Please design the name badge for the front of a cabinet controller. It sits on a flat strip of the plastic frame, above the printed panel.

The strip is 11 mm high. Its clear length is about 86 mm at the upper edge and 76 mm at the lower edge, where the corners are rounded to about R5. The badge may be let into the frame by up to 1.7 mm, and must not stand above it, because the frame's top is the module's foremost surface.

It carries no load, but it is wiped and splashed, and sees -20 to 60 °C. The name may change between customers, so avoid a dedicated tool. We build 10,000 modules a year with one badge each.

With names that may change, I laser cut the badge from self-adhesive black acrylic sheet. A new outline or batch then needs no tool.

The sheet is 1.5 mm thick, and its adhesive adds about 0.1 mm. In a pocket 1.7 mm deep its face ends about 0.1 mm below the frame, so a cloth or a knock meets the frame first. Sheet varies in thickness by about as much, so I accept none over 1.65 mm with its adhesive.

The outline is 8.6 mm high and about 80 mm long at its widest. Its ends slant with the strip, which leaves an even border of about 2 mm at the ends and below. Above the badge about 0.5 mm of flat is left before the frame's edge rounds off. The two lower corners are rounded to just under 5 mm like the strip's own, and the upper two to just under 2 mm. The pocket is cut 0.3 mm larger all round, so the badge drops in by hand.

All cuts go straight through, so one pass of the laser finishes the shape.

CAD program (CadQuery, mm):

```python
"""Badge. +x runs down the module's front from its middle, and z = 0 is the badge's back.
BADGE_X and BADGE_HALF give the pocket, which the badge clears by PLAY."""

import cadquery as cq

BADGE_T = 1.5
PLAY = 0.3
BADGE_X = (-82, -72.8)
BADGE_HALF = (41.5, 37)

(x0, x1), (y0, y1) = BADGE_X, BADGE_HALF

badge = (
    cq.Workplane("XY")
    .polyline([(x0, -y0), (x1, -y1), (x1, y1), (x0, y0)])
    .close()
    .offset2D(-PLAY)
    .extrude(BADGE_T)
    .edges("|Z and >X")
    .fillet(5 - PLAY)
    .edges("|Z and <X")
    .fillet(2 - PLAY)
)

result = badge
```
